Two short arms stick out from opposite sides of a brass clamp hub and carry the ball knobs by which a user tightens an oven door.

All distances are from the hub's axis:
- The hub is 22 mm across with a 6.1 mm cross hole. A 10 mm bolt runs through its middle in a 10.5 mm bore, and must stay free.
- The knob is a bought 20 mm ball with a blind M6 thread. Its centre lies at 35 mm and the end of its neck at 20 mm; the thread runs from there to 34 mm.
- Tightening torque up to 7 Nm, which a user may apply through one knob alone, so 200 N at 35 mm.
- The arm must never work loose from the hub.
- Handled daily, warm, indoors.

Needed: 400 a year.

One knob taking the full 200 N bends the arm hardest at two places. At the hub's face it is 200 x 24 / 21.2 = 226 MPa in a 6 mm rod. At the thread's root, just outside the knob's neck, it is about 200 x 16 / 10.7 = 300 MPa. S355 holds both; ordinary mild steel would yield at the thread.

The arm is a 27 mm length of bright 6 mm rod, turned to length, with its outer end chamfered and threaded M6. It sits from 6 to 33 mm off the hub's axis. That puts 5 mm in the hub's wall and keeps the inner end 0.75 mm clear of the bolt's bore, and 13 mm goes into the knob. Silver brazing fixes it in the 6.1 mm hole, with a gap the solder can fill. Nickel plating follows, over arm and hub together.

CAD program (CadQuery, mm):

```python
"""Clamp arm, along Z from its inner end at z = 0, which sits 6 mm off the hub's axis."""

import cadquery as cq

M6 = (6, 1)
ARM_L = 27


def root(thread):
    return round(thread[0] - 1.5 * thread[1], 1)


lead = (M6[0] - root(M6)) / 2

arm = (
    cq.Workplane("XY")
    .circle(M6[0] / 2)
    .extrude(ARM_L)
    .faces(">Z")
    .edges()
    .chamfer(lead)
)

result = arm
```
